- A drawer with 1 mm steel walls is pulled by a handle 140 mm wide, folded from the top of its front wall. That wall joins the side walls only at the floor. This part leads the pull, 150 N forward, into the side walls.
- It also carries the M3 thread for a cover screw at x 0, y 500.5, with its seat at z 72.5.
- Datum: x from the centreline, y from the rear wall, z from the underside.
- Front wall's inner face at y 507; side walls' inner faces at x ±107, tops at z 68.5.
- Vents in the front wall reach up to z 65.7 and must stay open.
- The cover ends at y 505.2, but two of its tabs lie on the front wall at x 78 to 94 each side, down to z 70.
- Battery blocks end at y 494.25.
- Indoors; 4,000 a year.

The pull has to cross from the handle's ends to the side walls, so the part is a beam as wide as the drawer. It is 1 mm galvanised steel, punched and folded like the walls it is spot welded to.

Its plate is 11.5 mm deep and stops 1.25 mm short of the blocks. An upright flange 154 mm wide lies on the front wall and ends 1 mm before the cover's tabs. Legs reaching 25 mm down from the plate's top give room for welds on the side walls, and 6 mm lips stiffen the rear edge.

Each end carries 75 N about 34 mm from the side wall: 75 x 34 / 23 mm³ = 110 MPa at the section through the screw's hole, under half the steel's tensile strength.

That 4.2 mm hole takes a clinched standoff 6 mm high. It sets the plate's underside at z 66.5, just above the vents.

The model, in OpenSCAD:

```openscad
// Cover bracket. Beam behind the handle, which leads its pull into both side walls and takes the cover screw; origin under that screw, on the plate's underside

$fn = 96;

W = 216;
T = 1;    // sheet
R = 0.8;  // inner bend radius
BEND = R + T;
SEAM = 0.3;
CLINCH_HOLE = 4.2;  // for self-clinching M3 nuts and standoffs
BRACKET_W = 154;
BRACKET_L = 11.5;
BRACKET_H = 12.5;
BRACKET_REACH = 6.5;
BRACKET_LEG = 25;
BRACKET_LEG_X = 103;
BRACKET_LIP = 6;
BRACKET_LIP_XS = [20, 98];
BRACKET_EAR = [8, 9.6];

side = W / 2 - T;  // outer face of the legs
back = BRACKET_REACH - BRACKET_L;
eps = 0.01;

// Rectangle from the origin with its lower right corner rounded
module rounded_corner(w, h, r) {
    hull() {
        square([w - r, h]);
        translate([0, r]) square([w, h - r]);
        translate([w - r, r]) circle(r);
    }
}

// Section of folded sheet: along x to the outer face at run, then up to rise
module folded(run, rise) {
    difference() {
        rounded_corner(run, rise, BEND);
        translate([-eps, T])
            rounded_corner(run - T + eps, rise - T + eps, R);
    }
}

module bracket() {
    difference() {
        union() {
            // web, reaching slightly into the legs
            translate([0, BRACKET_REACH - BRACKET_L / 2, T / 2])
                cube([2 * (BRACKET_LEG_X + eps), BRACKET_L - 2 * BEND, T], center = true);
            translate([0, 0, T / 2])
                cube([BRACKET_EAR[0], BRACKET_EAR[1], T], center = true);

            // flange on the front wall
            rotate([90, 0, 90])
                linear_extrude(BRACKET_W, center = true)
                    folded(BRACKET_REACH, BRACKET_H);

            for (s = [0, 1]) mirror([s, 0, 0]) {
                // stiffening lip toward the blocks
                translate([BRACKET_LIP_XS[0], 0, T])
                    rotate([90, 0, 90]) rotate([0, 0, 180])
                        linear_extrude(BRACKET_LIP_XS[1] - BRACKET_LIP_XS[0])
                            folded(-back, BRACKET_LIP);

                // leg on the side wall
                translate([BRACKET_LEG_X, back, T])
                    rotate([-90, 0, 0])
                        linear_extrude(BRACKET_L - SEAM)
                            folded(side - BRACKET_LEG_X, BRACKET_LEG);
            }
        }
        translate([0, 0, -eps])
            cylinder(d = CLINCH_HOLE, h = T + 2 * eps);
    }
}

bracket();
```
